The nose of a 200 µL pipette, which also houses its piston, slides up 3 mm under load; heights are from its end. Tips 5.2 mm in the mouth seat 7 mm up on a taper 4.75 mm across the end, widening 0.07 mm per mm for 10 mm; a 2.5 x 5 mm filter sits 3 mm deep, and a 1.2 mm needle pushes it out. The 4 mm piston comes down to 37.5 mm through a 4 x 1 mm O-ring at 60.5 mm, under a 2 mm bush and a 5.3 mm spring; a 7.5 mm spring stands at 91 mm. The part rests in a 30° conical seat (8.7 to 11.4 mm across, from 80.5 mm), with an 11.5 mm recess above it, and slides in a bore that starts at 87 mm, 10.03 mm wide, and narrows to 9.74 mm at 101 mm; a disc lies across that bore at 104 mm. The tip ejector's sleeve slides round the nose, 5.8 mm wide inside at 8.8 mm and 8.5 mm at 69 mm. The part takes 50 N on the end, 70% ethanol and steam at 121 °C; 60,000 a year.

Taper, cylinder and slide in one piece leave no joint to leak between tip and seal. I mould it in PVDF, which takes ethanol and steam.

Seven millimetres up, the taper measures 5.24 mm, so a tip sits 0.04 mm tight. The mould parts at the flange, and no line crosses the sealing face. The end face has 9.3 mm², so 50 N gives 5.4 MPa.

The cylinder opens from 4.14 to 4.6 mm for draft. A ring on the piston couldn't follow that, so the O-ring stands still in a gland reamed to 5.73 mm. There it is squeezed to 0.865 mm, or 13.5%.

The filter wedges in a taper from 2.66 to 2.42 mm, against a shoulder. Above it the passage is at least 1.9 mm wide, so air gets past the needle.

An 11 mm flange has the conical seat below, which centres the nose, and lands on the bore's edge after 3 mm. The 16.8 mm sleeve above keeps it straight.

The model, in build123d:

```python
"""Tip cone. Cone and cylinder in one, with a long sleeve that slides in the bore above.

Z is the height above the point of a fitted tip, so the cone's own end lies at Z = 44.
`stock` is what the mould leaves on the gland's radius for the reamer; at 0 the gland is finished.
"""

from math import radians, tan
from build123d import *

DRAFT = 0.6
PLAY = 0.1
GATE_FLAT = 0.5  # a flat on the flange keeps the gate mark off the recess round it
CEILING_Z = 149
SPIGOT_Z = 131
GUIDE_D = 9.6
TIP_L = 51
TAPER = 0.07
CONE_END_D = 4.75
CONE_SEAT = 7
CONE_L = 10
CONE_Z = TIP_L - CONE_SEAT
CONE_GIVE = 3
PINS_MEET_Z, CHAMBER_Z, CONE_SPRING_Z = 58, 80.8, 135
CONE_TOP_Z, CONE_FLANGE_R, CONE_FLANGE_T, SEAT_ANGLE = SPIGOT_Z - CONE_GIVE, 5.5, 1.5, 30  # a conical seat centres it
DISC_T = 1
GUIDE_Z = CEILING_Z - DISC_T - CONE_GIVE - 2 * PLAY
GLAND_Z = 104.5
GLAND_D = 5.73
FILTER_L = 5
FILTER_PROUD = 2
FILTER_SEAT_D, FILTER_TAPER = 2.66, 0.08  # it wedges in a taper, against a shoulder
FILTER_TOP_Z = CONE_Z - FILTER_PROUD + FILTER_L


def turned(*outline, mode=Mode.ADD):
    """Revolves an outline of (radius, height) corners about Z."""
    with BuildSketch(Plane.XZ) as section:
        Polygon(*outline, align=None)
    revolve(section.sketch, Axis.Z, mode=mode)


def on_seat(r):
    """The point of the cone's seat at a radius."""
    return r, CONE_TOP_Z - CONE_FLANGE_T - (CONE_FLANGE_R - r) / tan(radians(SEAT_ANGLE))


stock = 0

end_r, seat_r, gland_r, guide_r = CONE_END_D / 2, FILTER_SEAT_D / 2, GLAND_D / 2 - stock, GUIDE_D / 2
root_r = guide_r + (GUIDE_Z - CONE_TOP_Z) * tan(radians(DRAFT))
with BuildPart() as cone:
    turned((seat_r, CONE_Z), (end_r - 0.2, CONE_Z), (end_r + 0.01, CONE_Z + 0.3), (end_r + TAPER * CONE_L / 2, CONE_Z + CONE_L),
           (3.1, CHAMBER_Z), (3.3, GLAND_Z - 4), (3.8, GLAND_Z - 1.2), on_seat(4.15), on_seat(CONE_FLANGE_R), (CONE_FLANGE_R, CONE_TOP_Z),
           (root_r, CONE_TOP_Z), (guide_r, GUIDE_Z), (3.93, GUIDE_Z), (3.83, CONE_SPRING_Z), (3.15, CONE_SPRING_Z),
           (gland_r, GLAND_Z + 2.5), (gland_r, GLAND_Z + 0.1), (2.3, GLAND_Z - 0.2), (2.07, CHAMBER_Z), (1.5, CHAMBER_Z - 0.4),
           (1.25, PINS_MEET_Z + 0.5), (0.95, PINS_MEET_Z), (1.05, FILTER_TOP_Z),
           (seat_r - FILTER_TAPER * (FILTER_TOP_Z - CONE_Z) / 2, FILTER_TOP_Z))
    split(bisect_by=Plane.YZ.offset(CONE_FLANGE_R - GATE_FLAT), keep=Keep.BOTTOM)

result = cone.part
```
